- Houses a drone's zoom camera and hangs it, from one side only, on the pitch motor.
- Datum: the pitch axis (x) where it crosses the roll axis; y to the rear, z up.
- Motor: flat rotor face at x −39, four M2 threads on a 14 mm circle, wires through the middle. The fixed can round it is Ø25.5 mm outside and Ø22.5 mm inside; at its front a stop lug, 24° wide and as thick as the can's wall, reaches 2.4 mm past the face.
- Travel: 120° down, 30° up, and 4° more to the stops.
- Camera block: x −12 to 27.5, y −25 to 20.5, z ±17; two M2 screws from below at x 7.5, y −14 and 12. The lens looks forward at x 4.5; its barrel, Ø23.5 mm, reaches y −32.4.
- Lens ring: Ø26 mm spigot, seated at y −34.
- Cooling cover: on a plane at x 28, y −27 to 28, with M2 screws at y −23 and 24, z ±21.2.
- The case turns within 42 mm of the axis.
- Shake at 65 Hz; rain. 250 a year.

Hung from one side, the camera wants to nod on its mounting, so the boss matters more than the box. It is a Ø25.5 mm tube that starts at the motor and runs on inside the case, to 0.5 mm from the camera block. Eight ribs, 1 mm thick, tie it to the walls. Its 4 mm end plate takes the four screws, with their heads sunk.

A rebate round the boss's end lets the motor's lug pass, and its two ends are the stops.

The box is 68 mm long and 52.6 mm high, with 1.3 mm walls and bevelled corners, which keep it within 40 mm of the pitch axis. Most of the right side is open: the block goes in there, and the cooling cover closes it on four heat-set inserts. Pads on the floor carry the block.

The bosses for those four inserts run on 0.5 mm into floor and roof, to z ±25.5, and 0.25 mm into the end walls, so that each is one with the shell. Centred on their screws, at 7 mm high and 6.5 mm long, they would stop 0.3 mm short of floor and roof and 0.25 mm short of the end walls. Each would then hang on a strip about 0.2 mm thick at the opening, which the cover's screws would tear. Only their outer sides reach further; the inner ones stay 0.7 mm clear of the camera block.

Dry, the cover's joint would let rain in, for its seat is only 0.5 mm wide at front and rear. So the cover goes on with a thin bead of silicone sealant all round, of a neutral-curing kind, which gives off no acid to the electronics. Its four screws, whose holes open inside that bead, and the block's two go in with a little under their heads. Whoever opens the case has to cut the bead and lay a new one.

Ribs, tube and blind pockets in one thin shell suit powder printing in PA12, open side up. Whether the case is stiff enough at 65 Hz has to be tested.

CAD program (FreeCAD, mm):

```python
"""Camera case."""

import math
import FreeCAD as App
import Part
from FreeCAD import Vector

CLEAR = {2: 2.2, 2.2: 2.4, 2.5: 2.7, 3: 3.2}  # ISO 273, fine
INSERT_L = {2: 3, 2.5: 4, 3: 4}  # heat-set inserts, each 1 mm larger than its thread
HEAD_WELL_D, HUB_GRIP = 4.2, 2.5  # for a sunk M2 cap screw: its well, and what it clamps
GLUE = 0.1
LUG_D = 7
HUB_WIRE_D = 5
ROTOR_PCD = 14
CAN_D = 25.5
CAN_BORE = 22.5
PITCH_FACE_X = -39
PITCH_RANGE = (-120, 30)
OVERTRAVEL = 4
CAN_LUG_L, CAN_LUG_ARC, CAN_LUG_PLAY = 2.4, 24, 0.4
CAMERA_X, CAMERA_W, CAMERA_H, CAMERA_CORNER, CAMERA_WALL, CAMERA_BLEND = 4.5, 59, 52.6, 6, 1.3, 1
CAMERA_YS, CAMERA_FACE, CAMERA_BACK = (-34, -27, 28, 34), (47, 39.5), (43, 34)  # y of the face, of the full section's start and end, and of the back; width and height of the face; the same of the back
FIN_X = CAMERA_X + CAMERA_W / 2 - CAMERA_CORNER
FIN_PITCH = 3.1
FIN_GROOVE_W = 1.5
FIN_GROOVE_H = 2.3
BEVEL_GROOVES = 6
FIN_SCREWS = [(y, z) for y in (-23, 24) for z in (-21.2, 21.2)]
LENS_SPIGOT_D = 26
CASE_RIBS, CASE_RIB_T, CASE_RIB_PLAY = 8, 1, 0.5  # the pitch boss runs on inside the case, up to the camera block, and ribs tie it to all four walls
BLOCK_XS = (-12, 27.5)
BLOCK_H = 34
BLOCK_SCREWS = [(7.5, -14), (7.5, 12)]
ORIGIN, Z_AXIS = Vector(0, 0, 0), Vector(0, 0, 1)
# each turns z that way
TO_RIGHT = App.Rotation(Vector(0, 1, 0), Vector(0, 0, 1), Vector(1, 0, 0), "ZXY")
TO_FRONT = App.Rotation(Vector(1, 0, 0), Vector(0, 0, 1), Vector(0, -1, 0), "ZXY")
TO_LEFT = App.Rotation(Vector(0, -1, 0), Vector(0, 0, 1), Vector(-1, 0, 0), "ZXY")


def polar(r, angle):
    return r * math.cos(math.radians(angle)), r * math.sin(math.radians(angle))


def bolt_circle(d, count, start=45):
    return [polar(d / 2, start + k * 360 / count) for k in range(count)]


def rod(d, z0, z1, at=(0, 0)):
    """A cylinder along z, at a point (x, y)."""
    return Part.makeCylinder(d / 2, abs(z1 - z0), Vector(at[0], at[1], min(z0, z1)))


def block(xs, ys, zs):
    """A box between pairs of coordinates; a single number is a size about the centre."""
    spans = [sorted(v) if isinstance(v, tuple) else (-v / 2, v / 2) for v in (xs, ys, zs)]
    return Part.makeBox(*(b - a for a, b in spans), Vector(*(a for a, b in spans)))


def insert_seat(thread, mouth, room=1, at=(0, 0)):
    """The hole of a heat-set insert, downward from its mouth, with room for the screw's tip."""
    return [
        rod(thread + 1, mouth, mouth - INSERT_L[thread], at),
        rod(CLEAR[thread], mouth, mouth - INSERT_L[thread] - room, at),
    ]


def sector(radii, angles, z0, z1):
    """A piece of a ring about z."""
    (inner, outer), (start, end) = radii, angles
    piece = Part.makeCylinder(outer, z1 - z0, Vector(0, 0, z0), Z_AXIS, end - start)
    return piece.cut(rod(2 * inner, z0, z1)).rotated(ORIGIN, Z_AXIS, start)


def rotor_holes(thickness):
    """Four sunk screws and the wire way for a hub that lies under z = 0, on a rotor's face."""
    holes = [rod(HUB_WIRE_D, 0, -thickness - 2)]
    for at in bolt_circle(ROTOR_PCD, 4):
        holes.append(rod(CLEAR[2], 0, -thickness, at))
        holes.append(rod(HEAD_WELL_D, -HUB_GRIP, -thickness - 2, at))
    return holes


def placed(shapes, placement):
    return [shape.transformed(placement.toMatrix()) for shape in shapes]


def cut_each(shape, tools):
    for tool in tools:
        shape = shape.cut(tool)
    return shape


AT_PITCH = App.Placement(Vector(PITCH_FACE_X, 0, 0), TO_LEFT)


def camera_section(y, width, height, corner):
    w, h = width / 2, height / 2
    points = [
        (w, corner - h), (w, h - corner), (w - corner, h), (corner - w, h),
        (-w, h - corner), (-w, corner - h), (corner - w, -h), (w - corner, -h),
    ]
    points.append(points[0])
    return Part.makePolygon([Vector(CAMERA_X + x, y, z) for x, z in points])


def camera_body(wall):
    face, front, rear, back = CAMERA_YS
    full, end = (CAMERA_W - 2 * wall, CAMERA_H - 2 * wall, CAMERA_CORNER - 0.6 * wall), lambda size: (size[0] - wall, size[1] - wall, 1.5)
    sections = [
        camera_section(face + wall, *end(CAMERA_FACE)),
        camera_section(front + wall / 2, *full),
        camera_section(rear - wall / 2, *full),
        camera_section(back - wall, *end(CAMERA_BACK)),
    ]
    return Part.makeLoft(sections, True, True)


def fin_places(count):
    return [(k - (count - 1) / 2) * FIN_PITCH for k in range(count)]


face, front, rear, back = CAMERA_YS
left, right = CAMERA_X - CAMERA_W / 2, CAMERA_X + CAMERA_W / 2

solids = [
    block((FIN_X - 3, right), (face, front + 0.5), CAMERA_H),  # solid behind the grooves
    block((FIN_X - 2, right), (rear - 0.5, back), CAMERA_H),
]
for at in BLOCK_SCREWS:  # the camera block's feet
    solids.append(rod(LUG_D, -CAMERA_H, -BLOCK_H / 2, at))
for y, z in FIN_SCREWS:  # bosses for the cover's inserts; their outer sides run on into the shell
    solids.append(block((FIN_X - 6, right), (y - math.copysign(3.25, y), y + math.copysign(3.75, y)), (z - math.copysign(3.5, z), z + math.copysign(4.3, z))))
deep = PITCH_FACE_X - BLOCK_XS[0] + CASE_RIB_PLAY
rib = block((0, CAMERA_W), CASE_RIB_T, (0, deep))
ribs = [rib.rotated(ORIGIN, Z_AXIS, k * 360 / CASE_RIBS) for k in range(CASE_RIBS)]
solids += placed([rod(CAN_D, 0, deep)] + ribs, AT_PITCH)
room = cut_each(camera_body(CAMERA_WALL), solids)
room = room.fuse(placed([rod(CAN_BORE, -HUB_GRIP - 1.5, deep)], AT_PITCH)[0]).removeSplitter()

case = camera_body(0)
case = case.makeFillet(CAMERA_BLEND, case.Edges)
case = case.fuse(placed([rod(CAN_D, 0, PITCH_FACE_X - left)], AT_PITCH)[0])
root = [e for e in case.Edges if abs(e.Length - math.pi * CAN_D) < 0.01 and abs(e.CenterOfMass.x - left) < 0.01]
case = case.makeFillet(CAMERA_BLEND, root)

cuts = [
    room,
    block((FIN_X, right), (front, rear), CAMERA_H),  # the finned cover's seat, sealed with silicone
]
cuts += placed(rotor_holes(HUB_GRIP + 1.5), AT_PITCH)
reach = OVERTRAVEL + CAN_LUG_ARC / 2  # the rebate in which the can's stop lug runs
rebate = sector((CAN_BORE / 2 - CAN_LUG_PLAY, CAN_D), (-PITCH_RANGE[1] - reach, reach - PITCH_RANGE[0]), -CAN_LUG_L - CAN_LUG_PLAY, 0)
cuts += placed([rebate], AT_PITCH)
for z in fin_places(BEVEL_GROOVES):
    cuts.append(block((FIN_X - 0.8, right), (face, front - 2.5), FIN_GROOVE_W - 0.3).translated(Vector(0, 0, z)))
    cuts.append(block((right - FIN_GROOVE_H, right), (face, front), FIN_GROOVE_W - 0.3).translated(Vector(0, 0, z)))
cuts += placed([rod(LENS_SPIGOT_D + 2 * GLUE, -face - 4, -face)], App.Placement(Vector(CAMERA_X, 0, 0), TO_FRONT))
for at in BLOCK_SCREWS:
    cuts.append(rod(CLEAR[2], -CAMERA_H, -BLOCK_H / 2, at))
    cuts.append(rod(HEAD_WELL_D, -CAMERA_H, -BLOCK_H / 2 - HUB_GRIP, at))
for at in FIN_SCREWS:
    cuts += placed(insert_seat(2, FIN_X, 1.5, at), App.Placement(ORIGIN, TO_RIGHT))

result = cut_each(case, cuts).removeSplitter()
Part.show(result)
```
